- Cushions the back and end of a child's remaining palm, 52 mm wide, inside the palm shell of a prosthetic hand.
- Datum: the rear edge of a strap of back-to-back hook-and-loop tape, 1.5 mm thick, that covers the shell's ceiling with its loop face to the palm. The ceiling is flat for 36 mm of width, then falls at 42° on both sides. It slopes down by 18° toward the fingers.
- Three screw heads, 9 mm in diameter, stand 1 mm out of the tape: one on the centreline 27 mm ahead; two 9 mm ahead, each 9 mm down a side slope.
- An upright front wall stands 53 mm ahead, measured level. Holes in it must stay reachable for service.
- Sweat; replaced when worn. Light pressure only.
- 50 a year.

Sweat and wear make this a piece to replace, so it is a single pad of 3 mm self-adhesive foam, cut flat and pressed onto the tape. Adhesive alone holds poorly on the tape's loops, so three 10 mm wide strips of thin hook tape are first stuck to the foam's back: one across the flat at the rear, and one along each slope, ahead of its screw head.

The main pad spans 55 mm when fitted and follows the flat ceiling and both slopes. Foam this thin bends over the 42° edges without cuts. It covers all three screw heads, the outer two with about 0.6 mm to spare. They end 2 mm below the foam's face, so the palm rests on foam.

At the front the pad narrows to a 28 mm neck, which folds down by 72° to hang upright. The flap below it widens to 52 mm and is 8 mm high, and keeps the end of the palm off the shell. It hangs about 4 mm clear of the front wall. Neck and flap keep the backing on their adhesive, so the flap doesn't stick when the palm presses it against the wall, and can be lifted to reach the service holes.

CAD program (CadQuery, mm):

```python
"""Palm liner. Covers the screw heads; a flap hangs down behind the front wall.

The origin is on the ceiling's centreline, at the strap's rear edge. X runs forward along the sloping ceiling, Z square to it and up into the shell.
"""

from math import cos, radians, sin, tan
import cadquery as cq

FACET = 42
CEILING_FALL = 18
CEILING_HALF = 18
STRAP = 1.5
FOAM = 3
BEND = 3
PALM_LINER_LONG, FLAP_WIDE, FLAP_HIGH = 47, 52, 8
FLAP_NECK, FLAP_TURN = 28, 90 - CEILING_FALL


def both_sides(half):
    """Corners (y, z) of one side, after their mirror images."""
    return [(-y, z) for y, z in reversed(half)] + half


def under_ceiling(depth, half):
    """Two corners of a path that lies so deep under ceiling and facet, out to y = half."""
    y = CEILING_HALF - depth * tan(radians(FACET / 2))
    return [(y, -depth), (half, -depth - (half - y) * tan(radians(FACET)))]


# The band's ends are square to the facets
end = FOAM / 2 * sin(radians(FACET))
top = both_sides(under_ceiling(STRAP, 26.5 + end))
bottom = both_sides(under_ceiling(STRAP + FOAM, 26.5 - end))

band = (
    cq.Workplane("YZ")
    .polyline(top + bottom[::-1])
    .close()
    .extrude(PALM_LINER_LONG - FOAM)
    .faces(">Z")
    .edges("|X")
    .fillet(BEND + FOAM)
    .faces("-Z")
    .edges("|X")
    .fillet(BEND)
)

hinge = (PALM_LINER_LONG, 0, -STRAP - 2 * FOAM)
neck = cq.Workplane("YZ", origin=hinge).center(0, 1.5 * FOAM).rect(FLAP_NECK, FOAM).extrude(-FOAM)
turn = (
    cq.Workplane("YZ", origin=hinge)
    .moveTo(0, 1.5 * FOAM)
    .rect(FLAP_NECK, FOAM)
    .revolve(FLAP_TURN, (0, 0), (1, 0))
)

c, s = cos(radians(FLAP_TURN)), sin(radians(FLAP_TURN))
flap = (
    cq.Workplane(cq.Plane(origin=hinge, xDir=(c, 0, -s), normal=(s, 0, c)))
    .workplane(offset=FOAM)
    .polyline([(x, y) for y, x in both_sides([(FLAP_WIDE / 2, FLAP_HIGH), (FLAP_WIDE / 2, FLAP_HIGH / 2), (FLAP_NECK / 2, 0)][::-1])[::-1]])
    .close()
    .extrude(FOAM)
) if False else (
    cq.Workplane(cq.Plane(origin=hinge, xDir=(c, 0, -s), normal=(s, 0, c)))
    .workplane(offset=FOAM)
    .polyline([(x, y) for y, x in both_sides([(FLAP_WIDE / 2, FLAP_HIGH), (FLAP_WIDE / 2, FLAP_HIGH / 2), (FLAP_NECK / 2, 0)])])
    .close()
    .extrude(FOAM)
)

result = band.union(neck).union(turn).union(flap)
```
